- Upright shaft that takes torque from a gear above to a pinion below, through the middle of a swivelling turret.
- Heights from its lower end:
  - 0 to 4.5 mm: pinion, bore 1.98 mm.
  - 4.7 to 7.7 mm: plastic bearing, bore 3.1 mm.
  - 14.7 to 20.7 mm: driving gear, bore 1.98 mm.
  - 21.2 to 22.8 mm: the rim of another gear passes 1.5 mm from the shaft's axis.
  - 25.5 to 28.3 mm: plastic bearing, bore 2.1 mm, open at the top.
- Both gears are pressed on from their own end and must stop at the right height without a gauge.
- 375 rpm; 45 mN m when the wheels are held.
- Greased, but close to a wet mop.
- Yearly need: 200,000.

Two gears that find their own height call for a shoulder under each. So the shaft is 3 mm in the middle and 2 mm at both ends, with steps at 4.5 and 14.7 mm.

The thick part, 10.2 mm long, is also the journal in the lower bearing. The upper end has to be thin: at 3 mm it would touch the gear rim that passes 1.5 mm from the axis, and at 2 mm it clears by 0.5. It ends at 28 mm, with 2.5 mm in the upper bearing.

Stainless wire stands the damp. At 200,000 a year I have it headed, not turned: both ends are extruded down from the 3 mm size, with hardly any waste, and the gear seats are then knurled to carry the torque. In the 2 mm ends, 16 × 45 / (π × 2³) gives 29 MPa of shear, which is low. Chamfers of 0.3 mm start the gears.

The model, in FreeCAD:

```python
"""Drive shaft."""

import FreeCAD as App
import Part
from FreeCAD import Vector

PINION_WIDTH = 4.5
SHAFT_D = 2
SHAFT_JOURNAL_D = 3
SHAFT_LENGTH = 28
LOWER_PINION_Z = 21.8
OUTPUT_GEAR_Z = 39.5
OUTPUT_HUB_LENGTH = 3
PIN_EDGE = 0.3


def pin_profile(*steps):
    """The half section of a stepped pin with chamfered ends, from z = 0; each step is its diameter and the z where it ends."""
    corners, z = [], 0
    for diameter, to_z in steps:
        corners, z = [*corners, (diameter / 2, z), (diameter / 2, to_z)], to_z
    first_r, last_r = corners[0][0], corners[-1][0]
    return [(0, 0), (first_r - PIN_EDGE, 0), (first_r, PIN_EDGE), *corners[1:-1], (last_r, z - PIN_EDGE), (last_r - PIN_EDGE, z), (0, z)]


SHAFT_SHOULDER = OUTPUT_GEAR_Z - OUTPUT_HUB_LENGTH - LOWER_PINION_Z
SHAFT_STEPS = [(SHAFT_D, PINION_WIDTH), (SHAFT_JOURNAL_D, SHAFT_SHOULDER), (SHAFT_D, SHAFT_LENGTH)]

# pinion and output gear are each pressed up to a shoulder
points = [Vector(r, 0, z) for r, z in pin_profile(*SHAFT_STEPS)]
profile = Part.Face(Part.makePolygon(points + points[:1]))
shaft = profile.revolve(Vector(0, 0, 0), Vector(0, 0, 1), 360)

result = shaft
Part.show(result)
```
